Cameras ride in an open-topped box inside a survey drone. We need its long wall, one pattern for left and right. Measure from the top of the box's floor and from the inner face of its rear wall.

- Inside length between the end walls: 374 mm. Both end walls are 2 mm thick.
- The floor is 3 mm thick, with three slots for this wall in its long edge, each 28.2 mm long, 2.1 mm deep and open outward, centred at 52, 187 and 322 mm.
- Each end wall has two tongues, 28 mm high, centred 50 and 160 mm up.
- Wing leads cross 236 mm above the floor.
- The camera weighs up to 3 kg and is screwed to the floor; the wall stiffens the floor and guards the camera.
- As light as possible. 80 a year.

The floor holds the camera, so this wall is a stiffener and can be thin: 2 mm plywood, cut on the laser.

It is 378 mm long and covers the edges of both end walls. It is 228 mm high, which leaves 8 mm under the wing leads. Three fingers drop into the floor's slots, and notches in the ends take the end walls' tongues. With 0.1 mm of play at each joint, the box pushes together square and is then glued without a jig. The joints are all open outward, so tape round the box holds the walls in while the glue sets.

Three windows, each 98 × 95 mm with 14 mm corners, take out weight. They start 110 mm up, so the lower part stays a solid web that stiffens the floor. Bars 18 mm wide remain between them, under a 23 mm top rail. The pattern is symmetrical end for end, so one piece serves both sides.

The model, in build123d:

```python
"""Container side, in side view: x runs forward and y up.
The inner face of the rear wall is at x = 58, and the top of the floor at y = -270."""

from functools import cache
from build123d import *

PLY = 3
PLAY = 0.1  # all round a tenon in its slot
CORNER = 3
BAY, BAY_X, BAY_Z, BAY_WALL = (374, 182, 240), 58, -270, 2  # payload bay, inside
FLOOR_Z = BAY_Z - PLY
FINGER, FINGER_X, FINGER_Z = 28, (110, 245, 380), (-220, -110)  # the container's joints


def figure(points, r=0):
    """A flat polygon that faces up, with corners of radius r."""
    turn = sum(a[0] * b[1] - b[0] * a[1] for a, b in zip(points, (*points[1:], points[0])))
    face = Face(Wire.make_polygon([(*p, 0) for p in (points if turn > 0 else points[::-1])]))
    return face.fillet_2d(r, face.vertices()) if r else face


def window(x0, x1, y0, y1, r=CORNER, grow=0):
    return figure([(x0 - grow, y0 - grow), (x1 + grow, y0 - grow), (x1 + grow, y1 + grow), (x0 - grow, y1 + grow)], r and r + grow)


def finger(at, grow=0):
    return at - FINGER / 2 - grow, at + FINGER / 2 + grow


@cache
def make_container_side():
    with BuildPart() as side:
        with BuildSketch():
            add(window(BAY_X - BAY_WALL, BAY_X + BAY[0] + BAY_WALL, BAY_Z, BAY_Z + BAY[2] - 12, 0))
            add([window(*finger(x), FLOOR_Z + PLAY, BAY_Z + 1, 0) for x in FINGER_X])
            add([window(x, x + BAY_WALL, *finger(z), 0, PLAY) for x in (BAY_X - BAY_WALL, BAY_X + BAY[0]) for z in FINGER_Z], mode=Mode.SUBTRACT)
            add([window(BAY_X + 22 + k * 116, BAY_X + 120 + k * 116, BAY_Z + 110, BAY_Z + 205, 14) for k in range(3)], mode=Mode.SUBTRACT)
        extrude(amount=BAY_WALL)
    return side.part


result = make_container_side()
```
